When a robot arm loses power, a pin stops a steel star on the motor shaft. The star must then slip at about 2 N m instead of breaking something. One of these plates lies on each side of the star and turns with the shaft.

Requirements, measured from the shaft's axis:
- Shaft Ø23.98 with two flats, 22.5 across; the plate slides on from the end.
- Star: steel, 2 mm thick, bore Ø24.3, solid out to Ø34.
- A wave spring, Ø24.3 to Ø32, presses the stack together with 365 N; a circlip backs it.
- Axial space for each plate: 1 mm.
- The stop pin's head comes within 20 mm of the axis.
- Dry, up to about 100 °C, no lubricant.
- 6,000 a year.

Dry bronze on steel slides without seizing, at a friction of about 0.2. With an outside of Ø32, the spring's own size, the mean radius is 14.1 mm and the two faces slip at 2 × 0.2 × 365 × 0.0141 = 2.06 N m. The face pressure is low: 365 N on 340 mm², about 1.1 MPa.

The bore copies the shaft with 0.3 mm of play, Ø24.3 and 22.8 across the flats, so the plate slides freely and the spring's force reaches both faces. Each plate passes half the torque, about 1 N m, to the shaft through its flats.

The part is flat and 1 mm thick, so it is laser-cut from hard phosphor bronze strip. That needs no press tool and leaves the strip's rolled faces as the rubbing surfaces.

The part in FreeCAD (millimetres):

```python
"""Large friction plate."""

import math

import FreeCAD as App
import Part
from FreeCAD import Vector

FLAT_PLAY = 0.2  # the least play across a bore's flats; this plate has more, CLUTCH_PLAY
CLUTCH_PLAY = 0.3
FRICTION_T = 1


class JointSize:
    """Places along the barrel that follow from a module's sizes."""

    def __init__(self):
        self.end_d = self.bearing_bore - 1


class Large(JointSize):
    """J1 to J3."""
    bearing_bore = 25
    flats = 22.5
    clutch_d = 32


LARGE = Large()


def flatted_bore(s, play=0):
    r = (s.end_d + play) / 2
    y = (s.flats + max(play, FLAT_PLAY)) / 2
    x = math.sqrt(r**2 - y**2)
    edges = [
        Part.Arc(Vector(x, -y, 0), Vector(r, 0, 0), Vector(x, y, 0)).toShape(),
        Part.LineSegment(Vector(x, y, 0), Vector(-x, y, 0)).toShape(),
        Part.Arc(Vector(-x, y, 0), Vector(-r, 0, 0), Vector(-x, -y, 0)).toShape(),
        Part.LineSegment(Vector(-x, -y, 0), Vector(x, -y, 0)).toShape(),
    ]
    return Part.Face(Part.Wire(edges))


def friction_plate_outline(s):
    disc = Part.Face(Part.Wire(Part.makeCircle(s.clutch_d / 2)))
    return disc.cut(flatted_bore(s, CLUTCH_PLAY)).Faces[0]


s = LARGE

result = friction_plate_outline(s).extrude(Vector(0, 0, FRICTION_T))
Part.show(result)
```
